Between a servo's output horn and the camera frame that it tilts there is a gap. The part that fills it must carry the drive and keep the frame centred. Distances start at the horn's face, along the axis, in mm.

- Horn: 22 diameter, with a boss 8 diameter and 1.5 high, and four M2 threads 3.5 deep on a 16 circle.
- Frame: a sheet cheek 2.66 thick with its inner face at 10.75. It has an 8.2 hole on the axis and four 2.4 holes on a 16 circle.
- The cheek is lowered past the part from above; it can stand off by no more than 2.3 before it moves home.
- The part turns in an opening of 26 diameter.
- Torque: 1.1 N m at stall, both ways.
- Indoors, ten a year.

Everything here is centred on one axis, so I turn the part from 6061-T6 bar, at the horn's own diameter of 22 mm. That leaves 2 mm all round in the opening.

The body is 10.75 mm long and fills the gap exactly, so tightening the screws doesn't bend the cheek. A socket, 8.1 mm wide and 2.5 mm deep, centres it on the horn's boss without touching the boss's end. At the other end an 8 mm spigot centres the frame. It stands out only 1.5 mm, because the cheek has to pass it with 2.3 mm of side movement.

Four 2.4 mm holes let long M2 screws run through cheek and spacer into the horn, so the spacer needs no threads. At stall each screw place passes 1,100 / 8 / 4 = 34 N, mostly by friction between the clamped faces. The holes are drilled in a jig to match the horn.

The model, in CadQuery:

```python
"""Tilt spacer."""

import cadquery as cq

CLEAR = {2: 2.4, 2.5: 2.9, 3: 3.4, 4: 4.5, 5: 5.5, 6: 6.6}  # ISO 273 medium
LEAD_IN = 0.5
SERVO_DEPTH = 35.5
HORN_D = 22
HORN_H = 4
HORN_PCD = 16
HORN_BOSS_D = 8
HORN_BOSS_H = 1.5
HORN_HOLES = [(HORN_PCD / 2, 0), (0, HORN_PCD / 2), (-HORN_PCD / 2, 0), (0, -HORN_PCD / 2)]
BRIDGE_IN = 32.5
SPACER_L = BRIDGE_IN - SERVO_DEPTH / 2 - HORN_H
SPACER_SOCKET_D, SPACER_SOCKET_DEPTH = HORN_BOSS_D + 0.1, HORN_BOSS_H + 1


def turned(profile):
    """A solid of revolution about z through (radius, z)."""
    return cq.Workplane("XZ").polyline(profile).close().revolve(360, (0, 0, 0), (0, 1, 0))


def spacer_profiles():
    """The socket from its mouth, the rim from the horn's end, and the other end from the spigot's tip, as (radius, z)."""
    r, spigot, socket, tip = HORN_D / 2, HORN_BOSS_D / 2, SPACER_SOCKET_D / 2, SPACER_L + HORN_BOSS_H
    return ([(socket + 0.3, 0), (socket, 0.3), (socket, SPACER_SOCKET_DEPTH)], [(r - LEAD_IN, 0), (r, LEAD_IN)],
            [(spigot - 0.3, tip), (spigot, tip - 0.3), (spigot, SPACER_L), (r - LEAD_IN, SPACER_L), (r, SPACER_L - LEAD_IN)])


socket, rim, spigot = spacer_profiles()
spacer = (
    turned([(0, SPACER_SOCKET_DEPTH), *reversed(socket), *rim, *reversed(spigot), (0, SPACER_L + HORN_BOSS_H)])
    .faces("<Z")
    .workplane(origin=(0, 0, 0))
    .pushPoints(HORN_HOLES)
    .hole(CLEAR[2])
)

result = spacer
```
